A 500 kg cart stands on bought swivel casters, and each needs a firm seat under a 40 mm square steel tube. All positions are from the caster's swivel axis.

- Caster plate: 100 x 85 x 5 mm, the long side across the cart, with four 9 mm holes on 80 x 60 for M8 x 16 screws from below.
- At the front, the tube runs lengthwise, with its middle 52 mm inboard. At the rear, it runs across the cart, straight over the axis.
- The tube's height can follow this part.
- The wheel touches the floor 35 mm from the axis, in any direction. Load: 1.6 kN in front, 2.9 kN at the rear.
- A frame wall stands 77 mm inboard.
- Once joined to the tube, the seat can be reached only from below.
- One design for both places, 800 a year.

The front position shapes the piece, because the caster hangs beside its tube. I extend the plate inward to 72 mm from the axis, under the tube's full width and 5 mm clear of the wall. That makes 122 x 85 mm.

Two of the four screw holes then lie under the tube, where no nut can go. The pad itself must hold the thread, so it is 15 mm thick, with M8 tapped 13 mm deep from below. The screws use 11 mm of that. Tapping follows welding, from the side that stays open.

A 50 mm window in the middle takes out 0.23 kg. With the wheel swung outward, 1.6 kN acts 45 mm from the most highly stressed section across this window. That is 72 N m over 1,470 mm³, or 49 MPa, so S235 will do. The outline is laser-cut and the core holes are drilled.

The part in FreeCAD (millimetres):

```python
"""Caster pad. Tapped seat of a caster's plate, which reaches inward under the front tube's full width"""

import FreeCAD as App
import Part
from FreeCAD import Vector

SIDES = (1, -1)  # left, right
ENDS = (-1, 1)  # front, rear
CORNERS = [(s, e) for e in ENDS for s in SIDES]
PITCH = {3: 0.5, 4: 0.7, 5: 0.8, 6: 1, 8: 1.25}
CASTER_X = 165
CASTER_PLATE = (100, 85)
CASTER_HOLES = [(s * 40, e * 30) for s, e in CORNERS]
PAD_T, PAD_WINDOW, PAD_THREAD = 15, 50, 13  # the threads end short of the tube, which covers two of them in front
TUBE = 40
ROCKER_X = 113


def tap_drill(size):
    return round(size - PITCH[size] + 0.01, 1)


x0, x1, y = ROCKER_X - TUBE / 2 - CASTER_X, CASTER_PLATE[0] / 2, CASTER_PLATE[1] / 2
pad = Part.makeBox(x1 - x0, 2 * y, PAD_T, Vector(x0, -y, 0))
pad = pad.makeFillet(8, [e for e in pad.Edges if e.BoundBox.ZLength > PAD_T / 2])

holes = [Part.makeCylinder(PAD_WINDOW / 2, PAD_T + 2, Vector(0, 0, -1))]
for hole_x, hole_y in CASTER_HOLES:
    thread = Part.makeCylinder(8 / 2, PAD_THREAD + 1, Vector(hole_x, hole_y, -1))
    drill = Part.makeCylinder(tap_drill(8) / 2, PAD_T + 2, Vector(hole_x, hole_y, -1))
    holes += [thread, drill]
for hole in holes:
    pad = pad.cut(hole)

result = pad.removeSplitter()
Part.show(result)
```
